- Forms the underside round a robot vacuum's mouth, leads dust into the bin and holds a rubber scraper.
- Datum: mouth centre, heights from the ground.
- Chassis: underside at 12, recess floor at 14.
- Caster bowl: 46 diameter, centred 52 in front; keep clear.
- Bin nozzle: oval 81 x 15, lower end at 9.5.
- Scraper: 104 long, 1.5 thick, 13.8 behind. Its head, 3.4 wide, lies between 8.3 and 9.8; the blade runs from the recess floor at 14 down to the ground and is dragged rearward.
- Chassis ledges 24 high at 38 to each side, their near faces 25.2 in front. Slots through the recess floor, 7 wide, run 2.55 back from these faces and let hooks through. Posts with 2.0 pilot holes at 30 to each side, 25 behind.
- Floor edges 3 mm high must pass beneath.
- Dust, grit and damp; removable to change the scraper.
- 100,000 a year.

Suction works best close to the floor, but edges must pass. The plate is flush with the chassis in front, at 12, and slopes down to 6.5 round the mouth. The slope drops 5.5 over 7 mm, so an edge or a rug rides under it instead of catching.

ABS is moulded as a shell with a 1.8 floor in the deep part. A funnel gathers dust from an oval of 110 x 20 into one 0.3 larger all round than the bin's nozzle, which dips 0.5 into it.

The scraper drops into a slot from above. Its head rests on the floor of the plate and is trapped when the plate goes on. Three lugs behind the blade, 9 wide, take its drag. They reach down to 5.0, still above a 3 mm edge.

Two snap hooks catch the ledges in front, and two ears take screws behind. The barbs are square underneath and hold firmly, so how well they let go when the scraper is changed is still to be tested.

The model, in CadQuery:

```python
"""Nozzle plate. The origin is on the ground under the robot's centre, 29 behind the mouth's centre; the front is toward -y, the robot's left toward +x."""

from math import atan2, cos, degrees, radians, sin, tan
import cadquery as cq

SIDES = (1, -1)  # left, right


def step(start, length, angle):
    return start[0] + length * cos(radians(angle)), start[1] + length * sin(radians(angle))


def pair(*points):
    """The points on the left side, and their mirror images on the right."""
    return [(s * x, y) for x, y in points for s in SIDES]


DRAFT = 1
RIB_DRAFT = 0.6
SHUT_DRAFT = 3  # of edges along which cavity and core shut on each other
WALL = 2
THIN_COVE = 0.8
CLEAR = 2.9
HOOK_W, HOOK_T, BARB = 6.6, 1.3, 0.9
BELLY = 12
FLOOR = BELLY + WALL
CASTER_Y = -81
BOWL_D = 46
MOUTH_Y = -29
NOZZLE = (81, 15, 5.5)
FUNNEL = (110, 20, 7.5)
LIP_LOW, NOZZLE_Z, RAMP, NOZZLE_REAR = 6.5, 9.5, (-48, -41), -11.5
NOZZLE_HOOK, NOZZLE_CATCH_Z = (38, -54), 24
NOZZLE_SCREW = (30, -4)
SCRAPER_Y = -15.2
SCRAPER_L = 104
SCRAPER_T = 1.5
SCRAPER_LUG_PITCH = 30.5


def block(x0, x1, y0, y1, z0, z1):
    return cq.Workplane("XY").box(x1 - x0, y1 - y0, z1 - z0, centered=False).translate((x0, y0, z0))


def both(points):
    """A whole symmetric outline from its left half."""
    return points + [(-x, y) for x, y in points[::-1]]


def oval(size, grow, z):
    """An oval of four arcs about the suction mouth."""
    a, b, r = size[0] / 2 + grow, size[1] / 2 + grow, size[2] + grow
    big = ((a - r) ** 2 + b * b - r * r) / (2 * (b - r))
    x, y = step((a - r, 0), r, degrees(atan2(big - b, a - r)))
    return (
        cq.Workplane("XY", origin=(0, MOUTH_Y, z))
        .moveTo(x, -y)
        .threePointArc((a, 0), (x, y))
        .threePointArc((0, b), (-x, y))
        .threePointArc((-a, 0), (-x, -y))
        .threePointArc((0, -b), (x, -y))
        .wire()
    )


def slant(height, draft=SHUT_DRAFT):
    return height * tan(radians(draft))


def hook(root, catch):
    """A tapered snap hook that stands on x = 0 with its barb toward +x, and the window through which the mould forms the barb."""
    lean = slant(catch - root, RIB_DRAFT)
    end = catch + 2.8
    blade = (
        cq.Workplane("XY", origin=(-1.5, 0, root))
        .rect(7, HOOK_W)
        .extrude(end + 0.2 - root, taper=SHUT_DRAFT)
    )

    def across(points):
        return cq.Workplane("XZ", origin=(0, HOOK_W, 0)).polyline(points).close().extrude(2 * HOOK_W)

    window = blade.intersect(across([(-lean, root), (3, root), (3, catch), (0, catch)]))
    arm = blade.intersect(
        across(
            [
                (-HOOK_T, root),
                (-lean, root),
                (0, catch),
                (BARB, catch),
                (BARB, catch + 0.5),
                (-0.3, end),
                (slant(end - root, RIB_DRAFT) - HOOK_T, end),
            ]
        )
    )
    return arm, window


def drafted(points, front_r, side_r, rear_r=0):
    """A symmetric outline with rounded corners, drawn down from the floor and narrower there by the draft."""
    outline = both(points)
    sketch = (
        cq.Sketch()
        .polygon(outline + outline[:1])
        .vertices("<X or >X")
        .fillet(side_r)
        .reset()
        .vertices("<Y")
        .fillet(front_r)
        .reset()
    )
    if rear_r:
        sketch = sketch.vertices(">Y").fillet(rear_r).reset()
    return cq.Workplane("XY", origin=(0, 0, FLOOR)).placeSketch(sketch).extrude(LIP_LOW - FLOOR, taper=DRAFT)


def side(lift):
    return (
        cq.Workplane("YZ", origin=(-70, 0, 0))
        .polyline(
            [
                (-90, BELLY + lift),
                (RAMP[0] + lift / 3, BELLY + lift),
                (RAMP[1] + lift / 3, LIP_LOW + lift),
                (10, LIP_LOW + lift),
                (10, 20),
                (-90, 20),
            ]
        )
        .close()
        .extrude(140)
    )


def funnel(grow):
    return cq.Workplane(
        obj=cq.Solid.makeLoft(
            [
                oval(FUNNEL, grow, LIP_LOW + 1.2 * grow).val(),
                oval(NOZZLE, 0.3 + grow, NOZZLE_Z + 0.5 + 1.4 * grow).val(),
            ]
        )
    )


floor = LIP_LOW + 1.8

bowl_r = BOWL_D / 2 + 1.5
bowl = cq.Solid.makeCone(
    bowl_r,
    bowl_r + slant(FLOOR - LIP_LOW, DRAFT),
    FLOOR - LIP_LOW,
    cq.Vector(0, CASTER_Y, FLOOR),
    cq.Vector(0, 0, -1),
)
plate = (
    drafted([(36.5, CASTER_Y), (57.6, -32), (54.5, NOZZLE_REAR)], 1, 14, 1.5)
    .cut(cq.Workplane(obj=bowl))
    .intersect(side(0).edges(cq.NearestToPointSelector((0, RAMP[0], BELLY))).fillet(WALL))
)

room = (
    drafted([(48.5, RAMP[0] + 1), (55.8, -31.6), (52.9, NOZZLE_REAR - 1.6)], 1, 12)
    .intersect(side(1.8))
    # the rear corner stays square for the scraper's head
    .edges(cq.selectors.BoxSelector((-60, RAMP[1] + 1, floor - 0.1), (60, SCRAPER_Y, floor + 0.1)))
    .fillet(THIN_COVE)
)
plate = plate.cut(room)

# Funnel round the bin's nozzle
mouth = cq.Vector(0, MOUTH_Y, floor)
outside = (
    funnel(1.2)
    .union(oval(FUNNEL, 2, floor).extrude(-1))
    .edges()
    .filter(lambda e: abs(e.positionAt(0.5).z - floor) < 0.01 and (e.positionAt(0.5) - mouth).Length < 11.5)
    .fillet(THIN_COVE)
    .intersect(block(-56, 56, -50, 0, floor - 0.2, FLOOR))
)
plate = (
    plate.union(outside)
    .cut(funnel(0))
    .cut(oval(NOZZLE, 0.3, NOZZLE_Z + 0.5).extrude(FLOOR - NOZZLE_Z - 0.5))
)

slot_x, slot_y = SCRAPER_L / 2 + 0.2, SCRAPER_T / 2 + 0.05
plate = plate.cut(block(-slot_x, slot_x, SCRAPER_Y - slot_y, SCRAPER_Y + slot_y, LIP_LOW, floor))
for k in (-1, 0, 1):
    x = k * SCRAPER_LUG_PITCH
    plate = plate.union(
        block(x - 4.5, x + 4.5, SCRAPER_Y + slot_y, NOZZLE_REAR - 0.8, LIP_LOW - 1.5, LIP_LOW)
    )

for x, y in pair(NOZZLE_SCREW):
    ear = block(x - 5, x + 5, NOZZLE_REAR - 1, y + 5, BELLY, FLOOR).edges("|Z and >Y").fillet(4.5)
    plate = plate.union(ear)
plate = plate.cut(
    cq.Workplane("XY", origin=(0, 0, BELLY)).pushPoints(pair(NOZZLE_SCREW)).circle(CLEAR / 2).extrude(WALL)
)

arm, window = (part.rotate((0, 0, 0), (0, 0, 1), -90) for part in hook(BELLY, NOZZLE_CATCH_Z))
for x, y in pair(NOZZLE_HOOK):
    plate = plate.cut(window.translate((x, y, 0))).union(arm.translate((x, y, 0)))

result = plate
```
